Birds climb on the lower part of this cage's domed roof, which is filled by 32 like bars, 640,000 a year. Take the dome's centre as the datum. Each bar joins two level 3 mm wires and lies on their inner side. One is at the eaves, 232.5 mm out and 9 mm below the centre; the other is at the same radius, 46 degrees up. The bar has to stand upright at the eaves, in line with the wall, and then follow the dome like the longer bars beside it. Bars stand at 17 mm pitch. With 3 N of prying on each of two neighbours, the gap must stay under 17 mm. It gets chewed, so no zinc.

With 640,000 a year this has to be one cut and one simple bend. It is mild steel wire with a short upright start of 10.5 mm, then a single arc of 230.3 mm radius. That radius puts it against the inside of both 3 mm wires, less the 0.3 mm that the wires sink into each other in resistance welding. Each end runs 1.5 mm past its weld, and the wire is about 197 mm long.

Between welds it is free for 194 mm. As a straight bar with fixed ends, 2 mm wire bends 0.7 mm under 3 N, so two pried apart open the gap from 15 to 16.4 mm. With 1.5 mm wire it would be about 20 mm, well over the limit. The powder coat goes on after welding, straight on to the steel.

CAD program (OpenSCAD, mm):

```openscad
// Short roof bar.

$fn = 96;

BAR = 2;
RAIL = 3;
PITCH = 17;
SET_DOWN = 0.3;                         // crossed wires sink into each other as they are resistance welded
LAYER = (BAR + RAIL) / 2 - SET_DOWN;    // between the centres of a bar and the rail welded across it
TRIM = 1.5;                             // a wire's end past its last weld
CORNER = 13.5 * PITCH;                  // corner posts from the middle, and the dome's radius
SIDE_WALL = CORNER + RAIL - LAYER;
DOME = 1164;
LINTEL = 1150;
HOOK_ABOVE = 5;
SIDE_TOP = LINTEL - HOOK_ABOVE;
ROOF_BAR_R = SIDE_WALL;
CLIP_SPAN = 10;
EAVES = SIDE_TOP + CLIP_SPAN;
HINGE_ANGLE = 46;

TRIM_ANGLE = TRIM / ROOF_BAR_R * 180 / PI;
angle = HINGE_ANGLE;
d = BAR;
r = ROOF_BAR_R;

start = EAVES - DOME - TRIM;
end = angle + TRIM_ANGLE;

eps = 0.01;

union() {
    // straight leg
    translate([r, 0, start])
        cylinder(d = d, h = -start + eps);

    // bend over the roof
    rotate([90, 0, 0])
        rotate_extrude(angle = end, $fn = 720)
            translate([r, 0])
                circle(d = d, $fn = 96);
}
```
